- Lifts one corner of a palm-size quadcopter, turning clockwise seen from above.
- Datum: top face of the motor, z = 0; mm.
- Shaft: 0.8 diameter, standing 5 out. It must drive the propeller with no other fastener, and let it be pulled off for replacement.
- The hub passes through a fixed opening of 4.5 diameter whose rim ends at z = 1.4.
- The next rotors' axes are 38 away, with discs at the same height.
- The craft's cover rises to z = 4 beneath the blades; everything stays below z = 12.
- Duty: 7 g of lift at 45,000 rpm, from 0.3 mN m at most.
- It will hit walls, furniture and fingers.
- The maker can't fill blades much under 0.7 thick.
- 400,000 a year.

Polypropylene bends and recovers where a stiffer plastic would chip, so it suits blades that hit furniture. Injection moulding gives the twist at no extra cost.

A 36 mm diameter leaves 2 mm between neighbouring discs. At 750 rev/s and a thrust coefficient of 0.06 it lifts 0.068 N, the 7 g asked for. At 35% efficiency it takes about 0.22 mN m, inside the motor's 0.3.

The two blades are widest, 5.6 mm, at 10 mm radius. Their angle falls from 30° near the hub to 15° there and 9° at the tip, because the outer blade moves faster. They are 0.75 mm thick, just above what fills.

The 3.1 mm hub clears the fixed opening by about 0.7 mm all round. Its bore is 0.75 mm, held to ±0.03 mm, so it always grips the 0.8 mm shaft, by 0.02 to 0.08 mm. It is 4 mm deep with a flared mouth. The gate sits in a shallow dimple on the domed crown, on the axis, so its stub doesn't upset the balance.

The model, in FreeCAD:

```python
"""Clockwise propeller. The model's z = 0 is the hub's lower end, 1 mm above the motor's top face; the constants in _Z and _TOP are heights from the craft's feet."""

import FreeCAD as App
import Part
from FreeCAD import Vector
from math import cos, hypot, pi, radians, sin, tan

DRAFT = 1
CAN_L = 12
CAP_OUT = 1.2
MOTOR_Z = 2.8
MOTOR_L = CAP_OUT + CAN_L
MOTOR_TOP = MOTOR_Z + MOTOR_L
SHAFT_D, SHAFT_OUT = 0.8, 5
PROP_R, PROP_Z, BLADE_Z, PROP_TOP = 18, 17, 22, 24.6
HUB_D, HEAD_D, HEAD_Z, HEAD_ROUND = 3.1, 3.5, 20.9, 1.4
ROOT_R, ROOT_CHORD, WIDEST_R, CHORD = 1, 2.1, 10, 5.6
PITCH, PITCH_EASE_R, CAMBER, FULLNESS = 19, 5, 0.03, 0.5
BLADE_T = 0.75  # just over the thinnest wall that PP fills
DIMPLE_D, DIMPLE_DEEP = 1, 0.1  # on the crown, round the gate
HUB_BORE_D = SHAFT_D - 0.05


def lean(height, angle=DRAFT):
    return height * tan(radians(angle))


def turned(*outline):
    """A ring or disc about Z from its outline (radius, z)."""
    points = [Vector(r, 0, z) for r, z in outline]
    face = Part.Face(Part.makePolygon(points + points[:1]))
    return face.revolve(Vector(0, 0, 0), Vector(0, 0, 1), 360)


def blade_slope(radius):
    """The tangent of the blade angle: a constant pitch, eased toward the hub."""
    return PITCH / (2 * pi * hypot(radius, PITCH_EASE_R))


def blade_rows():
    """(radius, chord in plan, thickness): a parabola from the root to the widest chord, an ellipse from there to the tip."""
    inner = [(r, CHORD - (CHORD - ROOT_CHORD) * ((WIDEST_R - r) / (WIDEST_R - ROOT_R)) ** 2, BLADE_T) for r in range(ROOT_R, WIDEST_R)]
    turns = [radians(7 * k) for k in range(13)]
    return inner + [(WIDEST_R + (PROP_R - WIDEST_R) * sin(t), CHORD * cos(t), BLADE_T * cos(t) ** 0.1) for t in turns]


def spline(points, ends):
    """The cubic spline through four evenly timed points, with the given end derivatives."""
    p0, p1, p2, p3 = points
    c1 = p0 + ends[0] * (1 / 3)
    c4 = p3 - ends[1] * (1 / 3)
    a = p1 * 12 - c1 * 3
    b = p2 * 12 - c4 * 3
    c2 = (a * 7 - b * 2) * (1 / 45)
    c3 = (b * 7 - a * 2) * (1 / 45)
    curve = Part.BSplineCurve()
    curve.buildFromPolesMultsKnots([p0, c1, c2, c3, c4, p3], [4, 1, 1, 4], [0.0, 1.0, 2.0, 3.0], False, 3)
    return curve.toShape()


def blade_section(radius, chord, thick):
    """A cambered lens whose leading edge stands high."""
    slope = blade_slope(radius)

    def spot(turn):
        y, up = cos(turn) * chord / 2, sin(turn) * (1 + FULLNESS * cos(turn) ** 2)
        return Vector(radius, -y, BLADE_Z - PROP_Z + y * slope + up * hypot(1, slope) * thick / 2 + CAMBER * chord * sin(turn) ** 2)

    quarters, step = [], pi / 6
    for first in (0, 3, 6, 9):
        ends = [(spot((k + 0.001) * step) - spot((k - 0.001) * step)) * (1 / 0.002) for k in (first, first + 3)]
        quarters.append(spline([spot((first + k) * step) for k in range(4)], ends))
    return Part.Wire(quarters)


head, top, depth = HEAD_Z - PROP_Z, PROP_TOP - PROP_Z, MOTOR_TOP + SHAFT_OUT - PROP_Z
blade = Part.makeLoft([blade_section(*row) for row in blade_rows()], True, False, False, 8)

part = turned((0, 0), (HUB_D / 2 - lean(head), 0), (HUB_D / 2, head - 0.5), (HEAD_D / 2, head), (HEAD_D / 2, top), (0, top))
part = part.makeFillet(HEAD_ROUND, [e for e in part.Edges if e.BoundBox.ZMin > top - 0.01])
part = part.fuse([blade, blade.rotated(Vector(0, 0, 0), Vector(0, 0, 1), 180)]).removeSplitter()
part = part.cut(turned((0, 0), (HUB_BORE_D / 2 + 0.2, 0), (HUB_BORE_D / 2, 0.3), (HUB_BORE_D / 2, depth), (0, depth)))
part = part.cut(turned((0, top - DIMPLE_DEEP), (DIMPLE_D / 2 - DIMPLE_DEEP, top - DIMPLE_DEEP), (DIMPLE_D / 2, top), (0, top)))

result = part
Part.show(result)
```
